Closing the gear case of a toy's tray lift, this part also holds the lift's motor in mesh. From the lead screw's axis and the case's rim (x, y, z in mm), the motor stands upright at (18.96, 0.9) with its face at z 1.4; it has a 20 mm can with flats 15 apart, a 6 mm nose 1.6 long, and a stop above that keeps it down, and it twists with 2.8 mN m when stalled. A 1.5 mm gear pin at (10, 0) ends at z 0.9; on the screw's axis an 11.2 mm ratchet rises through the lid, above a gear with a moulding stub that reaches a 6.95 mm radius and can lift 0.33 mm; the case, 48 x 20 mm with its floor at z -5.8, is screwed from below at (-12.6, 0) and (25.4, 0), and a boss of the column faces the lid at (-13, 1, 5.2). We build 50,000 a year.

Nothing turns in this part, so it needs stiffness and true holes rather than a bearing plastic: ABS, moulded without slides.

A 1.4 mm plate covers the case. The motor's nose fits a 6.02 mm hole, which sets the gear mesh together with the gear pin's hole. The cradle round the can, 7 mm high with walls of about 1.1 mm, has 0.2 mm of play a side at its mouth and 0.13 mm at the motor's face, so that it does not fight the nose; its flat sides stop the motor from turning.

The gear pin's upper end sits in a 1.52 mm hole that opens under the motor's face, so the pin cannot climb out.

The window round the screw is 14.6 mm across. It clears the ratchet, and also the gear's stub when the screw lifts.

Two bosses reach down to the case's floor for the screws from below. An upright lug, with its screw hole open at the top, fixes the unit to the column.

The part in CadQuery (millimetres):

```python
"""Lift lid. x and y run from the lead screw's axis, but z runs from the ground under the toy: the case's rim is at z 37."""

import math
import cadquery as cq

THIN = 1.2  # ribs and gear cases
DRAFT = 0.6
LEAD_IN = 0.3
SCREW_D = 2.3
PILOT_D, SHORT_PILOT_DEPTH, CLEAR_D = 1.8, 6.35, 2.5
BOSS_D = 4.6
SEAT = 1.4
MODULE = 0.5
PINION_TEETH = 8
WHEEL_TEETH = 28
OUTPUT_TEETH = 32
CENTRES_28, CENTRES_32 = (MODULE * (PINION_TEETH + count) / 2 for count in (WHEEL_TEETH, OUTPUT_TEETH))
PIN_D = 1.5
RUN = 0.2
SEAT_PLAY = 0.02
MOTOR_D = 20
MOTOR_FLATS = 15
MOTOR_NOSE = (6, 1.6)
LIFT_Y = -25.5
LIFT_CASE_Z = 30
LID_Z = 37
LIFT_MOTOR_Z = 38.4
CRADLE_Z = 45.4
LIFT_OUTLINE = [(-17.5, 3.5), (-5, 10.15), (14, 9.5), (30.4, 5)]  # one side, from the screw's axis
LIFT_MOTOR_AT = (CENTRES_32 + math.sqrt(CENTRES_28 ** 2 - 0.9 ** 2), 0.9)
LIFT_CASE_SCREW_XS, LIFT_LUG, CRADLE_WALL = (-12.6, 25.4), (-13, -24.5, 42.2), 1.3
CLUTCH_WINDOW_D = 14.6  # the lid stays clear of the clutch gear's gate when the screw rises to its top seat
UP, DOWN = (0, 0, 1), (0, 0, -1)


def lean(length, angle=DRAFT):
    return length * math.tan(math.radians(angle))


def rod(at, d, length):
    return cq.Workplane("XY", origin=at).circle(d / 2).extrude(length)


def cone(at, way, d0, d1, length):
    return cq.Solid.makeCone(d0 / 2, d1 / 2, length, cq.Vector(*at), cq.Vector(*way))


def peg(at, way, d, length):
    """A drafted pin that is d across at its tip."""
    return cone(at, way, d + 2 * lean(length), d, length)


def lift_outline():
    points = [(x, -y) for x, y in LIFT_OUTLINE] + LIFT_OUTLINE[::-1]
    return cq.Sketch().polygon(points + points[:1]).vertices().fillet(3)


def can_section(plane, more):
    r, flat = MOTOR_D / 2 + more, MOTOR_FLATS / 2 + more
    corner = math.sqrt(r ** 2 - flat ** 2)
    return (
        plane.moveTo(corner, -flat)
        .threePointArc((r, 0), (corner, flat))
        .lineTo(-corner, flat)
        .threePointArc((-r, 0), (-corner, -flat))
        .close()
    )


def cradle(z, more):
    return can_section(cq.Workplane("XY", origin=(*LIFT_MOTOR_AT, z)), more)


x, y, z = LIFT_LUG[0], LIFT_LUG[1] - LIFT_Y, LIFT_LUG[2]

result = (
    cq.Workplane("XY", origin=(0, 0, LID_Z))
    .placeSketch(lift_outline())
    .extrude(LIFT_MOTOR_Z - LID_Z, taper=1)
    .union(cradle(LID_Z, CRADLE_WALL).extrude(CRADLE_Z - LID_Z, taper=DRAFT))
)

# the motor is centred by its nose, keyed by its flats and kept down by a stop in the column
depth = CRADLE_Z - LIFT_MOTOR_Z
pocket = can_section(cradle(LIFT_MOTOR_Z, RUN - lean(depth)).workplane(offset=depth), RUN).loft()
result = (
    result.cut(pocket)
    .cut(rod((*LIFT_MOTOR_AT, LID_Z), MOTOR_NOSE[0] + SEAT_PLAY, 2))
    .cut(cone((*LIFT_MOTOR_AT, LIFT_MOTOR_Z), DOWN, MOTOR_NOSE[0] + 2 * LEAD_IN, MOTOR_NOSE[0], LEAD_IN))
    .cut(rod((0, 0, LID_Z), CLUTCH_WINDOW_D, 2))
    .cut(rod((CENTRES_32, 0, LID_Z), PIN_D + SEAT_PLAY, 2))
    .cut(cone((CENTRES_32, 0, LID_Z), UP, PIN_D + 2 * LEAD_IN, PIN_D, LEAD_IN))
)

# screw bosses, each with the hole for a thread-forming screw and its lead-in
for sx in LIFT_CASE_SCREW_XS:
    tip = (sx, 0, LIFT_CASE_Z + THIN)
    result = (
        result.union(peg((sx, 0, LID_Z), DOWN, BOSS_D, LID_Z - LIFT_CASE_Z - THIN))
        .cut(peg(tip, UP, PILOT_D - lean(SHORT_PILOT_DEPTH), SHORT_PILOT_DEPTH))
        .cut(cone(tip, UP, SCREW_D + 0.1, PILOT_D, 0.3))
    )

# the lug that is screwed to the column
height = z + 2.6 - LIFT_MOTOR_Z
lug = (
    cq.Workplane("XY", origin=(x, y + SEAT / 2, LIFT_MOTOR_Z))
    .rect(2 * 3.2 + 2 * lean(height), SEAT - 2 * 0.07 + 2 * lean(height))
    .extrude(height, taper=DRAFT)
)
slot = (
    cq.Workplane("XZ", origin=(x, y + 3, z))
    .moveTo(-CLEAR_D / 2, 3)
    .lineTo(-CLEAR_D / 2, 0)
    .threePointArc((0, -CLEAR_D / 2), (CLEAR_D / 2, 0))
    .lineTo(CLEAR_D / 2, 3)
    .close()
    .extrude(4)
)
result = result.union(lug).cut(slot)
```
